A robot's base is closed from below by a flat 1.5 mm aluminium lid, and the joint between them must keep out splashes to IP54. Please design the seal.

The base offers a flat, ring-shaped seat. It is bounded outside by a wall 164 mm across, and inside it ends at about 155.5 mm, where the open interior begins. With the four M3 screws tight, the lid rests on the four metal bosses that they enter, which stand inside the seat, and its face is 1.35 mm from the seat. The screws stand on a 148 mm circle, 90° apart, so the lid is held down only every 105 mm and can't press hard in between.

The lid is taken off now and then for repairs. We build 600 robots a year.

A thin lid on four distant screws can't squeeze a stiff seal evenly, so this one must be soft. Closed-cell foam is, and it follows small waves in the sheet. Open-cell foam would let water soak through.

The gap is 1.35 mm. Foam 2 mm thick is squeezed by 0.65 mm, a third of its height. The lid stops on metal, so nobody can crush the foam by overtightening.

The ring is 163.4 mm across outside and 156.6 mm inside, which makes it 3.4 mm wide. That leaves 0.3 mm to the outer wall, so it drops in without folding, and about 0.5 mm to the inner edge, so it doesn't hang into the interior. It is a flat shape with two plain edges, cut on a steel-rule die, and cheap enough to renew whenever the lid has been off.

The ring alone doesn't reach IP54. The four screws stand on 148 mm, inside its bore of 156.6 mm, so water can creep under a screw's head, through its hole in the lid and out between lid and boss. A wider ring can't stop that, as the lid lies on bare metal there. So a ring of silicone sealant goes under each of the four heads every time the lid is screwed on, and closes that way where it begins. It must be the neutral-cure kind, because the kind that smells of vinegar corrodes metal. At a repair, the old sealant, by then rubber, is scraped off the heads and the lid before new is put on, which wouldn't stick to it.

CAD program (CadQuery, mm):

```python
"""Base gasket."""

import cadquery as cq

GASKET = 2
COVER_R = 82
COVER_GASKET = (COVER_R - 3.7, COVER_R - 0.3)  # the lid's screws stand inside it, so neutral-cure silicone goes under their heads


def ring(inner, outer, low, high):
    return cq.Workplane("XY", origin=(0, 0, low)).circle(outer).circle(inner).extrude(high - low)


gasket = ring(*COVER_GASKET, 0, GASKET)

result = gasket
```
